Design the front cover of an outdoor stage light. Datum: beam axis and the seam with the housing.

- Housing: flange 228 mm across, with two keys 7 mm wide and 2 mm high at the sides. Six M4 screws from behind, evenly spaced on a 107 mm radius with one at the top, reach 10 mm in. Its 197 mm rim stands 47.5 mm ahead.
- Window: 196 × 4 mm glass, front face at 53 mm. Its rubber edge is 200.2 mm across and needs a 1.5 mm gap in front. Keep 175 mm clear for light.
- One or two 190 mm colour frames, 1 to 2 mm thick, slide in from above.
- A sprung wire latch closes the top. Its 2.5 mm pin is 106 mm up and 49.5 mm ahead. The 2 mm legs are 18 mm over their outsides, their tops 1.5 mm below the pin's centre. They slide 3 mm sideways to release. The cover must hold them down. The wire's eyes on the pin are 7 mm across; a 5.5 mm spring and its sleeve take the next 7 mm of the pin, on the right as seen from the front. An M2 set screw locks the pin.

Water must not collect. 3,000 a year.

Frame guides, latch seat and window nest all have to line up, so they belong in one piece: a die casting in A380 aluminium, powder coated, with most walls 2.5 to 4 mm thick. Slides form the frame slots and the latch pocket.

The window's lip is at 54.5 mm, 1.5 mm ahead of the glass, and its opening is 180 mm. The six posts are tapped blind, so water can't follow a thread through the front.

Three lugs, about 35 mm wide, stand left, right and below; the top stays open for loading. Each has two 2.4 mm slots for 2 mm frames. The side slots' floors are 191.5 mm apart and open slightly upwards, and the mouths are flared to catch a frame.

A hook covers one latch leg by 2.2 mm, so the 3 mm slide clears it by 0.8 mm. The hook's back has a 45 degree lead-in that pushes the wire aside as it closes. Two 4 mm holes under the bottom lug drain the hollow behind the wall, but only when the light points steeply down. With the beam level, they alone would leave water up to 6 mm deep at the seam. So there are more drains, 9 mm to each side of the bottom screw: a 4 mm hole straight up through the wall, 41 mm ahead of the seam, for a light tilted partly down, and a notch 4 mm wide and 4 mm deep across the rear edge, for a level beam. In a notch only 2 mm deep, surface tension could hold the water back.

The model, in FreeCAD:

```python
"""Front cover. x runs to the right as seen from the front, y up and z along the beam; z = 0 lies 61 mm behind the seam."""

import FreeCAD as App
import Part
from FreeCAD import Vector
from math import atan2, cos, degrees, radians, sin, tan

WALL = 3
DRAFT = 2
HEAD_R = 114
SEAM_Z = 61
KEY_WIDTH, KEY_LENGTH = 7, 2
COVER_SCREW_R = 107
BROW_R, BROW_Z, FACE_R, FACE_Z, APERTURE_R = 110.5, 105, 103.5, 118, 90
LIP_Z, NEST_R = 115.5, 99.9
LUG_WIDTH, LUG_R, LUG_TIP_R, LUG_Z = 35, 92, 100, 131
GEL_SPAN, GEL_SLOT, GEL_SLOT_Z, GEL_DRAFT = 191.5, 2.4, (119.8, 125.2), 0.6  # takes the 190 mm (7.5 inch) gel frame, 1 to 2 mm thick
GEL_GUIDE_R, GEL_CREST_R, GEL_CREST, GEL_FLARE = 93.5, 92.2, 0.9, 3.8
WEEP_X, WEEP_Y, WEEP_Z, WEEP_ANGLE = 9, -108.5, 110.5, 21  # under the bottom lug
WALL_DRAIN_Z = 102  # near the front end of the wall, its low point when the light is tilted partly down
CHEEK_HALF, POCKET_LEFT, POCKET_RIGHT, POCKET_Y, POCKET_Z, FLAT_Y = 20, 11, 16, 101.8, 106.3, 101.5
HOOK_Z, HOOK_REACH, HOOK_PLAY, HOOK_RAMP = 114.3, 2.2, 0.2, 28
HOOK_STOP_Z, HOOK_LEAD = 112.5, 2.5  # a side stop for the open latch, and a 45 degree lead-in on the hook's back
PIN_D, PIN_Y, PIN_Z, PIN_SCREW_X = 2.5, 106, 110.5, -14.5
LATCH_D = 2
LATCH_HALF = 8
LATCH_BEND = 2.5
GLASS_Z = 110
DRAIN_D = 4
PITCH = {2: 0.4, 3: 0.5, 4: 0.7}

ORIGIN, X_AXIS, Y_AXIS, Z_AXIS = Vector(0, 0, 0), Vector(1, 0, 0), Vector(0, 1, 0), Vector(0, 0, 1)


def ring(radius, count, start=0):
    return [(radius * cos(radians(start + 360 * k / count)), radius * sin(radians(start + 360 * k / count))) for k in range(count)]


def slope(length, angle=DRAFT):
    return abs(length) * tan(radians(angle))


COVER_SCREWS = ring(COVER_SCREW_R, 6, 30)
LATCH_SIDE = LATCH_HALF + LATCH_D / 2
LATCH_TOP = PIN_Y - LATCH_BEND + LATCH_D / 2
WEEP_WAY = Vector(0, cos(radians(WEEP_ANGLE)), -sin(radians(WEEP_ANGLE)))


def placed(body, places):
    """Copies of a round body, each with its seam facing away from the z axis."""
    return Part.makeCompound([body.rotated(ORIGIN, Z_AXIS, degrees(atan2(y, x))).translated(Vector(x, y, 0)) for x, y in places])


def tapped(places, size, depth):
    core, drilled = (size - PITCH[size]) / 2, depth + 3 * PITCH[size]
    drill = turned((0, SEAM_Z), (size / 2, SEAM_Z), (size / 2, SEAM_Z + depth), (core, SEAM_Z + depth),
                   (core, SEAM_Z + drilled), (0, SEAM_Z + drilled + 0.6 * core))
    return placed(drill, places)


def bosses(places, tip_d, root_z, tip_z, draft=DRAFT):
    """Drafted round bosses."""
    root_r = tip_d / 2 + slope(tip_z - root_z, draft)
    return placed(turned((0, tip_z), (tip_d / 2, tip_z), (root_r, root_z), (0, root_z)), places)


def profile(*points):
    """A closed outline from corners (x, y), or (x, y, fillet)."""
    corners = [Vector(p[0], p[1], 0) for p in points]
    count = len(corners)
    stops = []
    for k, corner in enumerate(corners):
        if len(points[k]) == 3:
            radius = points[k][2]
            back = (corners[k - 1] - corner).normalize()
            ahead = (corners[(k + 1) % count] - corner).normalize()
            half = back.getAngle(ahead) / 2
            middle = (back + ahead).normalize()
            trim = radius / tan(half)
            stops.append([corner + back * trim, corner + middle * (radius / sin(half) - radius), corner + ahead * trim])
        else:
            stops.append([corner])
    edges = []
    for k, stop in enumerate(stops):
        if len(stop) == 3:
            edges.append(Part.Arc(*stop).toShape())
        edges.append(Part.LineSegment(stop[-1], stops[(k + 1) % count][0]).toShape())
    return Part.Wire(edges)


def turned(*points, seam=0):
    """A body of revolution about z from corners (r, z), or (r, z, fillet). Its seam lies at the given angle from +x."""
    face = Part.Face(profile(*points)).rotated(ORIGIN, X_AXIS, 90)
    return face.revolve(ORIGIN, Z_AXIS, 360).rotated(ORIGIN, Z_AXIS, seam)


def flared(placement, outline, length, angle=DRAFT):
    """A prism that stands on the placement's xy plane and widens along its length, with sharp corners."""
    mouth = outline.makeOffset2D(slope(length, angle), 2).Wires[0].translated(Vector(0, 0, length))
    body = Part.makeLoft([outline, mouth], True, True)
    body.Placement = placement
    return body


def level(z):
    return App.Placement(Vector(0, 0, z), App.Rotation())


def upward(y):
    """Outlines in (z, x), with the length along +y."""
    return App.Placement(Vector(0, y, 0), App.Rotation(Z_AXIS, X_AXIS, Y_AXIS, "ZXY"))


def slab(y, length, *points):
    """A prism along +y from corners (x, z)."""
    outline = Part.makePolygon([Vector(x, y, z) for x, z in points + points[:1]])
    return Part.Face(outline).extrude(Vector(0, length, 0))


def tapered(places, z, size_x, size_y, height, draft=DRAFT):
    """Rectangular blocks that stand on z and narrow toward +z."""
    a, b, inset = size_x / 2, size_y / 2, slope(height, draft)
    block = Part.makeWedge(-a, 0, -b, inset - b, inset - a, a, height, b, b - inset, a - inset).rotated(ORIGIN, X_AXIS, 90)
    return [block.translated(Vector(x, y, z)) for x, y in places]


def gel_slots():
    """Two slots in each lug: narrow at the floor, to steer the frame, and flared at the mouth, to catch it.
    They open out toward the top, and in the bottom lug toward +x."""
    reach, floor, mouth, crest = LUG_WIDTH / 2 + 1, GEL_SPAN / 2, LUG_R - 2, sum(GEL_SLOT_Z) / 2
    a, b, c, d = [z + side * GEL_SLOT / 2 for z in GEL_SLOT_Z for side in (-1, 1)]
    section = [(mouth - 4, a), (floor, a, 0.5), (floor, b, 0.5), (GEL_GUIDE_R, b), (GEL_CREST_R, crest - GEL_CREST / 2), (GEL_CREST_R, crest + GEL_CREST / 2),
               (GEL_GUIDE_R, c), (floor, c, 0.5), (floor, d, 0.5), (GEL_GUIDE_R, d), (mouth, d + GEL_FLARE), (mouth - 4, d + GEL_FLARE)]
    flipped = [(r, -z, *fillet) for r, z, *fillet in reversed(section)]
    start = Vector(0, -reach, 0)
    left = flared(App.Placement(start, App.Rotation(Vector(-1, 0, 0), Z_AXIS, Y_AXIS, "ZXY")), profile(*section), 2 * reach, GEL_DRAFT)
    right = flared(App.Placement(start, App.Rotation(X_AXIS, Vector(0, 0, -1), Y_AXIS, "ZXY")), profile(*flipped), 2 * reach, GEL_DRAFT)
    bottom = right.rotated(ORIGIN, Z_AXIS, -90)
    return Part.makeCompound([left, right, bottom])


def latch_pocket():
    """Room for the latch's eyes and spring, behind the hook. A step in its left wall keeps the open latch in line with the hook's lead-in."""
    room = profile((POCKET_Z, -POCKET_LEFT), (HOOK_STOP_Z, -POCKET_LEFT), (HOOK_STOP_Z, -LATCH_SIDE), (HOOK_Z, -LATCH_SIDE), (HOOK_Z, POCKET_RIGHT), (POCKET_Z, POCKET_RIGHT))
    pocket = flared(upward(POCKET_Y), room, HEAD_R - POCKET_Y)
    # pushes the wire aside as it is swung shut
    lead = profile((PIN_Z, -LATCH_SIDE), (HOOK_Z, -LATCH_SIDE), (HOOK_Z + HOOK_LEAD, HOOK_LEAD - LATCH_SIDE), (PIN_Z, HOOK_LEAD - LATCH_SIDE))
    return pocket.fuse(flared(upward(LATCH_TOP), lead, HEAD_R - LATCH_TOP))


def front_cover_casting():
    lug_height = LUG_Z - BROW_Z + 1
    lugs = turned((LUG_R - 0.5, FACE_Z - 1), (NEST_R + 2, FACE_Z - 1), (BROW_R - 1, BROW_Z + 1), (LUG_TIP_R, LUG_Z, 2), (LUG_R, LUG_Z), seam=90).common(
        Part.makeCompound(
            tapered([(LUG_TIP_R, 0), (-LUG_TIP_R, 0)], BROW_Z, 40, LUG_WIDTH + 1, lug_height)
            + tapered([(0, -LUG_TIP_R)], BROW_Z, LUG_WIDTH + 1, 40, lug_height)
        )
    )

    seat_foot = 50 - slope(LIP_Z - POCKET_Z + 4, 5)
    latch_seat = turned((NEST_R + 0.4, POCKET_Z - 4), (BROW_R - 1, POCKET_Z - 4), (BROW_R - 1, BROW_Z), (NEST_R + 0.2, LIP_Z - 2)).common(
        slab(FLAT_Y - 15, 30, (-seat_foot, POCKET_Z - 4), (seat_foot, POCKET_Z - 4), (50, LIP_Z), (-50, LIP_Z))
    )

    cheek_root = CHEEK_HALF + 0.2
    cheek_tip = cheek_root - slope(FACE_Z - BROW_Z)
    cheeks = turned((NEST_R + 1, BROW_Z), (BROW_R, BROW_Z), (BROW_R - 0.4, PIN_Z + 3), (FACE_R + 3.5, FACE_Z), (NEST_R + 1, FACE_Z)).common(
        slab(0, HEAD_R, (-cheek_root, BROW_Z), (cheek_root, BROW_Z), (cheek_tip, FACE_Z), (-cheek_tip, FACE_Z))
    )

    posts = turned((0, SEAM_Z), (HEAD_R - 1, SEAM_Z), (BROW_R - 1, BROW_Z), (FACE_R - 1, FACE_Z), (0, FACE_Z)).common(
        bosses(COVER_SCREWS, 8, GLASS_Z + 1, SEAM_Z, 1)
    )

    flat = flared(
        level(BROW_Z),
        profile((-HEAD_R / 2, FLAT_Y), (HEAD_R / 2, FLAT_Y), (HEAD_R / 2, FLAT_Y + 20), (-HEAD_R / 2, FLAT_Y + 20)),
        FACE_Z - BROW_Z + 1,
    )

    # leaves the hook over the latch's left leg: flat beneath, a lead-in above
    under, nose = LATCH_TOP + HOOK_PLAY, HOOK_REACH - LATCH_SIDE
    hook_gap = flared(
        level(HOOK_Z),
        profile((-LATCH_SIDE, FLAT_Y - 0.1), (POCKET_RIGHT + 0.5, FLAT_Y - 0.1), (POCKET_RIGHT + 0.5, HEAD_R), (nose - slope(HEAD_R - under - 1, HOOK_RAMP), HEAD_R),
                (nose, under + 1), (nose, under), (-LATCH_SIDE, under)),
        FACE_Z - HOOK_Z + 1,
    )

    keyways = Part.makeCompound(tapered(ring(HEAD_R - 1.8, 2), SEAM_Z, 2 * WALL, KEY_WIDTH + 0.6, KEY_LENGTH + 0.3, 5))

    # they drain the hollow at the seam, its low point with the beam level
    drain_notches = Part.makeCompound(tapered([(-WEEP_X, -HEAD_R), (WEEP_X, -HEAD_R)], SEAM_Z, DRAIN_D, 12, DRAIN_D))

    # the shell's own seam runs up the top, behind the latch
    return (
        turned((HEAD_R - 4, SEAM_Z), (HEAD_R, SEAM_Z), (BROW_R, BROW_Z), (FACE_R, FACE_Z, 1), (APERTURE_R + 0.3, FACE_Z), (APERTURE_R, LIP_Z),
               (NEST_R, LIP_Z, 0.5), (NEST_R + 0.3, GLASS_Z), (BROW_R - WALL, BROW_Z - 1, 3), seam=90)
        .fuse(lugs)
        .fuse(latch_seat)
        .cut(gel_slots())
        .fuse(posts)
        .cut(flat)
        .fuse(cheeks)
        .cut(latch_pocket())
        .cut(hook_gap)
        .cut(keyways)
        .cut(drain_notches)
    )


pin_hole = Part.makeCylinder(PIN_D / 2 + 0.05, 2 * (CHEEK_HALF + 1), Vector(-CHEEK_HALF - 1, PIN_Y, PIN_Z), X_AXIS)
pin_screw_hole = Part.makeCylinder(1, 5, Vector(PIN_SCREW_X, PIN_Y, PIN_Z), Y_AXIS)
# they drain the front end of the hollow inside the wall
weeps = Part.makeCompound([Part.makeCylinder(DRAIN_D / 2, 9, Vector(x, WEEP_Y, WEEP_Z), WEEP_WAY) for x in (-WEEP_X, WEEP_X)])
wall_drains = Part.makeCompound([Part.makeCylinder(DRAIN_D / 2, 10, Vector(x, -HEAD_R, WALL_DRAIN_Z), Y_AXIS) for x in (-WEEP_X, WEEP_X)])

result = (
    front_cover_casting()
    .cut(pin_hole)
    .cut(pin_screw_hole)
    .cut(weeps)
    .cut(wall_drains)
    .cut(tapped(COVER_SCREWS, 4, 11.5))
    .removeSplitter()
)
Part.show(result)
```
